At 100 rpm this roller draws scrap cable under slitting blades in a dusty shed, at 20 m/min or more below 8 mm and 12 m/min for the thickest. From the middle between its 6205 bearings, centred at ±235 mm, the blades on an axis 76 mm above stand at (place/blade diameter/largest cable/lowest gap from its underside to the blade) 180/54/40/27, 134/62/30/18, 100/66/21/14, 72/70/16/9.5, 50/70/11/7, 33/62/8.5/5.7, 16/66/6.5/4.8, -1/66/5.5/3.8, -18/70/4.5/2.8, -31/70/3.5/1.9 and -44/70/2.5/1.4, with 70 mm twin blades for flat cable at -67.5 (12 wide, gap 2.5) and -98.5 (7 wide, gap 1.5), and a 72 mm crushing sleeve from -115.5 to -212. A keyed 25 mm bush at 255 to 287 brings in 185 N m; a gear and a sprocket of the same bore fill -255 to -322, and the sprocket's chain pulls 2.4 kN at -311, or 10.4 kN in a jam; 500 a year.

The overhung chain decides the material. In a jam, 10,400 N x 76 mm on the 24.4 mm grinding relief (1,426 mm³) makes about 550 N/mm². C45 would yield, so I turn the roller from toughened 42CrMo4. The barrel is induction hardened against wear, and the bearing seats are ground.

Each groove's depth follows from 76 mm less blade radius and gap. The five largest are 120 degree vees with knurled flanks: any cable too thick for the next smaller channel touches both flanks and stays centred under its blade. The widest grips a 40 mm cable at 24.7 mm radius, which gives 15.5 m/min. The six small grooves have round bottoms at 38.2 mm radius or more, so at least 24 m/min. Flat cable gets flat-bottomed grooves.

The barrel is 84 mm, but beside the sleeve it steps down to 79. At 84 the two would overlap by 2 mm; now 0.5 mm remains for crushing.

One 63 mm keyway serves both gear and sprocket, and a 32 mm one the bush.

The part in build123d (millimetres):

```python
"""Infeed roller."""

import math
from build123d import *

CHAMFER = 1
SMALL_CHAMFER = 0.5
CENTRES = 76
HOUSING_Y = 235
BEARING_BORE = 25
BEARING_W = 15
SHOULDER_Y, SEAT_END_Y, BARREL_Y = HOUSING_Y - BEARING_W / 2, HOUSING_Y + BEARING_W / 2, 212
JOURNAL_D = 25.01
STUB_D = 24.98
NECK_D = 32
NECK_R = 2
RELIEF_R, RELIEF_DEPTH, CENTRE_D, CENTRE_ANGLE = 1, 0.3, 6.3, 60  # grinding reliefs and centre holes
CIRCLIP_GROOVE, CIRCLIP_SLOT = 23.9, 1.3  # DIN 471 25 x 1.2
INFEED_D = 84
CRUSH_D = 79
BLADE_D = 70
MIDDLE_BLADE_D = 66
SMALL_BLADE_D = 62
END_BLADE_D = 54
UNDER_BLADE_D = 50
BLADE_T = 3
CHANNELS = [(180, 27, 44, 40), (134, 18, 32, 30), (100, 14, 23, 21), (72, 9.5, 17, 16), (50, 7, 12, 11),
            (33, 5.7, 9, 8.5), (16, 4.8, 8, 6.5), (-1, 3.8, 7, 5.5), (-18, 2.8, 5, 4.5), (-31, 1.9, 4, 3.5), (-44, 1.4, 3, 2.5)]
GROOVE_EDGE_R = 0.8
VEE_SLOPE, VEE_CORNER_R = 30, 3.5  # the infeed roller's large channels are vees with knurled flanks
FLATS = [(-67.5, 2.5, 12), (-98.5, 1.5, 7)]  # twin-blade channels: place, gap, width
CHANNEL_BLADES = [END_BLADE_D, SMALL_BLADE_D, MIDDLE_BLADE_D, BLADE_D, BLADE_D, SMALL_BLADE_D, MIDDLE_BLADE_D, MIDDLE_BLADE_D, BLADE_D, BLADE_D, BLADE_D]
UPPER_BLADES = {**{c[0]: d for c, d in zip(CHANNELS, CHANNEL_BLADES)}, **{f[0] + s * BLADE_T / 2: BLADE_D for f in FLATS for s in (1, -1)}}
LOWER_BLADES = dict(zip(UPPER_BLADES, (UNDER_BLADE_D, SMALL_BLADE_D, MIDDLE_BLADE_D, BLADE_D, BLADE_D)))
TWICE_CUT = len(LOWER_BLADES)
SLEEVE_Y = -115.5
CRUSH_END = SLEEVE_Y + 2  # the infeed roller's step, beside the sleeve
KEY_W = 8
KEY_H = 7
KEY_DEPTH = 4
KEYWAY_R = 0.5
SHORT_KEY, KEY_L, LONG_KEY = 32, 40, 63
FREE_END, GEAR_END, CHAIN_END, PULLEY_END = 247, 293, 324, 311  # shaft ends
GEAR_KEY_Y, CHAIN_KEY_Y, PULLEY_KEY_Y = 274, 290, 287
KEYWAYS = {GEAR_END: (GEAR_KEY_Y, SHORT_KEY), CHAIN_END: (CHAIN_KEY_Y, LONG_KEY), PULLEY_END: (PULLEY_KEY_Y, KEY_L)}
UP, DOWN = (Align.CENTER, Align.CENTER, Align.MIN), (Align.CENTER, Align.CENTER, Align.MAX)
X = Vector(1, 0, 0)
Z = Vector(0, 0, 1)
SIDES = (-1, 1)


def at(point, way=Z, across=None):
    """A place with its z along way and its x along across."""
    return Plane(origin=point, z_dir=way, x_dir=across or (X if abs(Vector(way).Z) > 0.99 else Z)).location


def groove_root(channel):
    """From the infeed roller's axis to the channel's largest cable."""
    return CENTRES - UPPER_BLADES[channel[0]] / 2 - channel[1]


def step(d, near, far, edge=0):
    """Half section of one diameter of a shaft, with chamfered edges."""
    with BuildSketch(mode=Mode.PRIVATE) as half:
        with Locations((0, near)):
            Rectangle(d / 2, far - near, align=Align.MIN)
        if edge:
            chamfer(half.vertices().group_by(Axis.X)[-1], edge)
    return half.sketch


def round_groove(root, y, width):
    with BuildSketch(mode=Mode.PRIVATE) as groove:
        with Locations((root, y)):
            SlotOverall(INFEED_D, width, align=(Align.MIN, Align.CENTER))
    return groove.sketch


def vee(channel):
    """Radius at the point of the vee in which the channel's largest cable lies at its root, and the radius that rounds the point."""
    cable = channel[3]
    return groove_root(channel) + cable / 2 * (1 - 1 / math.cos(math.radians(VEE_SLOPE))), round(cable / 3)


def vee_groove(channel):
    (point, radius), y, half = vee(channel), channel[0], channel[2] / 2
    edge = point + half * math.tan(math.radians(VEE_SLOPE))
    with BuildSketch(mode=Mode.PRIVATE) as groove:
        Polygon((point, y), (edge, y - half), (INFEED_D, y - half), (INFEED_D, y + half), (edge, y + half), align=None)
        fillet(groove.vertices().group_by(Axis.X)[1], VEE_CORNER_R)
        fillet(groove.vertices().group_by(Axis.X)[0], radius)
    return groove.sketch


def relief(d, shoulder, side):
    """The grinding wheel's run-out, on that side of a shoulder."""
    return round_groove(d / 2 - RELIEF_DEPTH, shoulder + side * RELIEF_R, 2 * RELIEF_R)


def keyway(y, length, d=BEARING_BORE):
    with BuildPart(mode=Mode.PRIVATE) as slot:
        with BuildSketch(Plane((d / 2 - KEY_DEPTH, 0, y), x_dir=Z, z_dir=X)):
            SlotOverall(length, KEY_W)
        extrude(amount=KEY_H)
        fillet(slot.faces().sort_by(Axis.X)[0].edges(), KEYWAY_R)
    return slot.part


def grooved_barrel(d, near, far, grooves, vees=()):
    """Grooves: root radius, place and width; vees: channels. Their edges are rounded."""
    with BuildPart(mode=Mode.PRIVATE) as barrel:
        with BuildSketch(Plane.XZ):
            add(step(d, near, far, CHAMFER))
            for groove in grooves:
                add(round_groove(*groove), mode=Mode.SUBTRACT)
            for channel in vees:
                add(vee_groove(channel), mode=Mode.SUBTRACT)
        revolve(axis=Axis.Z)
        fillet(barrel.edges().filter_by(GeomType.CIRCLE).group_by(SortBy.RADIUS)[-1].sort_by(Axis.Z)[1:-1], GROOVE_EDGE_R)
    return barrel.part


def small_grooves():
    return [(groove_root(channel), channel[0], channel[2]) for channel in CHANNELS[TWICE_CUT:]]


def flat_grooves():
    return [(CENTRES - BLADE_D / 2 - gap, y, width) for y, gap, width in FLATS]


def roller_body(d, grooves, vees=(), flats=(), crush_d=None):
    with BuildPart(mode=Mode.PRIVATE) as body:
        add(grooved_barrel(d, -BARREL_Y, BARREL_Y, grooves, vees))
        for root, y, width in flats:
            with BuildSketch(Plane.XZ):
                with Locations((root, y)):
                    RectangleRounded(d, width, RELIEF_R, align=(Align.MIN, Align.CENTER))
            revolve(axis=Axis.Z, mode=Mode.SUBTRACT)
        if crush_d:
            split(bisect_by=Plane.XY.offset(CRUSH_END))
            with Locations((0, 0, CRUSH_END)):
                Cylinder(crush_d / 2, BARREL_Y + CRUSH_END, align=DOWN)
            chamfer(body.edges().sort_by(Axis.Z)[0], CHAMFER)
            fillet(body.edges().filter_by(GeomType.CIRCLE).sort_by_distance((0, 0, CRUSH_END))[0], RELIEF_R)
        with Locations(*[at((0, 0, s * BARREL_Y), s * Z) for s in SIDES]):
            Cylinder(NECK_D / 2, SHOULDER_Y - BARREL_Y, align=UP)
        fillet([body.edges().filter_by(GeomType.CIRCLE).sort_by_distance((0, 0, s * BARREL_Y))[0] for s in SIDES], NECK_R)
        chamfer([body.edges().sort_by(Axis.Z)[k] for k in (0, -1)], SMALL_CHAMFER)
    return body.part


body = roller_body(INFEED_D, small_grooves(), CHANNELS[:TWICE_CUT], flat_grooves(), CRUSH_D)
ends = (CHAIN_END, GEAR_END)
far_shoulder = SHOULDER_Y

cone = CENTRE_D / 2 / math.tan(math.radians(CENTRE_ANGLE / 2))
with BuildPart() as bar:
    with BuildSketch(Plane.XZ):
        add(step(STUB_D, -ends[0], ends[1], CHAMFER))
        add(step(JOURNAL_D, -SEAT_END_Y, SEAT_END_Y))
    revolve(axis=Axis.Z)
    add(body)
    with BuildSketch(Plane.XZ):
        for s, end, shoulder in zip(SIDES, ends, (SHOULDER_Y, far_shoulder)):
            add(relief(BEARING_BORE, s * shoulder, s))
            Polygon(*[(0, s * end), (0, s * (end - cone)), (CENTRE_D / 2, s * end)][::s], align=None)
        if ends[1] == FREE_END:
            with Locations((CIRCLIP_GROOVE / 2, SEAT_END_Y)):
                Rectangle(CHAMFER, CIRCLIP_SLOT, align=Align.MIN)
    revolve(axis=Axis.Z, mode=Mode.SUBTRACT)
    for s, end in zip(SIDES, ends):
        if end in KEYWAYS:
            y, length = KEYWAYS[end]
            add(keyway(s * y, length), mode=Mode.SUBTRACT)

result = bar.part
```
